Datum: shaft axis; places (right, up) in mm, seen from the motor.
- Chamber of a vacuum pump's first stage: at least 94 cm³ a turn.
- Steel rotor on the axis, 59.91 across, 59.92 long. Two opposed vanes, 20 high, slide in to 10 from the axis; half their height must stay in the slots.
- Running gaps near 0.04, kept when the pump is opened for service.
- Plate toward the motor: 14 mm suction hole at (−34, 40), M4 lock screws at (−42, −3), (42, 28).
- Opposite plate: 12 mm wide gas passage from (15, 40).
- Passing through: 8 mm dowels (±40.5, −21), M6 bolts (±42, 14) and (±29, −39), 4 mm air (34, 42) and oil (42, 0).
- On top, under an oil tray 80 wide with its floor at 51: a 12 mm wide reed, its M4 screw 32 from a rubber seat 12.2 across and 6 high. Sump oil reaches height 31.
- 20 to 80 °C. 3,000 a year.

The vanes set the bore. Pushed in, their tips stand 30 mm from the axis; half out, 40 mm. That gives a 70 mm bore centred 5 mm below the shaft. At 60 mm long, two chambers of about 794 mm² sweep 95 cm³ a turn, and each rotor end has 0.04 mm.

I choose cast iron, sand cast, bored and ground. Aluminium would outgrow the steel rotor by 60 mm × 12×10⁻⁶ × 60 K = 0.04 mm and open the end gaps by half.

The dowels pass 8.6 mm holes, so they do not place this part. It is pushed to its gap against the rotor and locked through two M4 threads in the motor-side face, which stay tight in service.

Suction enters by a slot 14 mm wide and 24 mm deep in that face. Gas leaves by a 12 mm slot in the other. The valve lies in a well with its floor at height 46, 15 mm above the sump oil, so a leaking reed cannot draw the sump in.

CAD program (build123d, mm):

```python
"""First cylinder."""

from build123d import *

PITCH = {3: 0.5, 4: 0.7, 5: 0.8, 6: 1, 8: 1.25}
CLEAR = {3: 3.4, 4: 4.5, 5: 5.5, 6: 6.6, 8: 9}
SMALL_TAP, DEEP_TAP = (4, 7.2), (4, 9.7)  # thread and depth of the blind M4 holes


def pair(x, y):
    return [(-x, y), (x, y)]


BORE_D = 70
ROTOR_D = 60
OFFSET = 5
FIRST_L = 60
STACK_W, STACK_TOP, STACK_BOTTOM, STACK_R, STACK_STOCK = 98, 53, -49, (8, 30), 2.5
TIE_BOLTS = pair(42, 14) + pair(29, -39)
DOWELS = pair(40.5, -21)
DOWEL_D = 8
DOWEL_PLAY = 0.6
LOCK_SCREWS = [(-42, -3), (42, 28)]
INLET = (-34, 40)
INLET_D = 14
INLET_MOUTH = (-25, 18)
OUTLET_Y, OUTLET_D, TRANSFER_W, TRANSFER_DEPTH, TRANSFER_MOUTH = 15, 8, 12, 12, (15, 26)
AIR = (34, 42)
AIR_D = 4
WELL_W = 14
WELL_FLOOR = 46
WELL_END = 20
LEAF_SCREW_Y = -17
VALVE_SEAT, SEAT_PROUD = (12, 6), 0.2
OIL_TRAY = (80, 2)
GALLERY = (42, 0)
GALLERY_D = 4
ABOVE = (Align.CENTER, Align.CENTER, Align.MIN)
BELOW = (Align.CENTER, Align.CENTER, Align.MAX)


def bore(plane, spots, d, depth):
    """Holes that go in against the plane's normal, or along it if depth is negative."""
    with Locations(plane), Locations(*spots):
        Cylinder(d / 2, abs(depth), align=BELOW if depth > 0 else ABOVE, mode=Mode.SUBTRACT)


def tap_drill(d, depth, pitch=None):
    """Diameter and depth of the drilled hole under a thread."""
    pitch = pitch or PITCH[d]
    return round(d - pitch + 0.01, 1), depth + 1.7 * pitch * (1 if depth > 0 else -1)


def tapped(plane, spots, d, depth, pitch=None):
    bore(plane, spots, d, depth)
    bore(plane, spots, *tap_drill(d, depth, pitch))


def channel(plane, start, end, width, depth):
    """A milled slot between two centres; depth as for bore()."""
    with BuildSketch(plane) as outline:
        with BuildLine(mode=Mode.PRIVATE) as path:
            Line(start, end)
        SlotArc(path.wire(), width)
    extrude(outline.sketch, -depth, dir=plane.z_dir, mode=Mode.SUBTRACT)


def level(height, z):
    """A plane that looks up, with its origin over the shaft at z."""
    return Plane(origin=(0, height, z), x_dir=(1, 0, 0), z_dir=(0, 1, 0))


def stack_casting(t):
    """The cast outline that plates and cylinders share, with stock on both faces and the top; it parts half way."""
    with BuildPart() as casting:
        with BuildSketch(Plane.XY.offset(t / 2)) as outline:
            with Locations((0, (STACK_TOP + STACK_BOTTOM + STACK_STOCK) / 2)):
                Rectangle(STACK_W, STACK_TOP - STACK_BOTTOM + STACK_STOCK)
            fillet(outline.vertices().group_by(Axis.Y)[-1], STACK_R[0])
            fillet(outline.vertices().group_by(Axis.Y)[0], STACK_R[1])
        extrude(amount=t / 2 + STACK_STOCK, taper=1.2)
        mirror(about=Plane.XY.offset(t / 2))
    return casting.part


def stack_blank(t):
    with BuildPart() as blank:
        add(stack_casting(t))
        Box(2 * STACK_W, 2 * STACK_TOP, t, align=ABOVE, mode=Mode.INTERSECT)
    return blank.part


def cut_oil_tray(t):
    """Exhaust oil runs along the top of the stack: it covers both valves, and overflows down the sides."""
    with Locations((0, STACK_TOP, 0)):
        Box(OIL_TRAY[0], 2 * OIL_TRAY[1], t, align=ABOVE, mode=Mode.SUBTRACT)


def inlet_depth(length):
    return 0.4 * length


def cylinder(length):
    """The valve lies in a well on top, above the sump, so that a stopped pump can draw no more than the tray holds."""
    floor = level(WELL_FLOOR, length / 2)
    with BuildPart() as part:
        add(stack_blank(length))
        bore(Plane.XY, [(0, -OFFSET)], BORE_D, -length)
        bore(Plane.XY, TIE_BOLTS, CLEAR[6], -length)
        bore(Plane.XY, DOWELS, DOWEL_D + DOWEL_PLAY, -length)
        bore(Plane.XY, [GALLERY], GALLERY_D, -length)
        channel(Plane.XY.offset(length), INLET, INLET_MOUTH, INLET_D, inlet_depth(length))
        channel(floor, (LEAF_SCREW_Y, 0), (WELL_END, 0), WELL_W, -10)
        bore(floor, [(OUTLET_Y, 0)], OUTLET_D, ROTOR_D / 2)
        bore(floor, [(OUTLET_Y, 0)], VALVE_SEAT[0], VALVE_SEAT[1] - SEAT_PROUD)
        tapped(floor, [(LEAF_SCREW_Y, 0)], *SMALL_TAP)
        cut_oil_tray(length)
    return part.part


with BuildPart() as part:
    add(cylinder(FIRST_L))
    bore(Plane.XY, [AIR], AIR_D, -FIRST_L)
    channel(Plane.XY, (OUTLET_Y, INLET[1]), TRANSFER_MOUTH, TRANSFER_W, -TRANSFER_DEPTH)
    tapped(Plane.XY.offset(FIRST_L), LOCK_SCREWS, *DEEP_TAP)

result = part.part
```
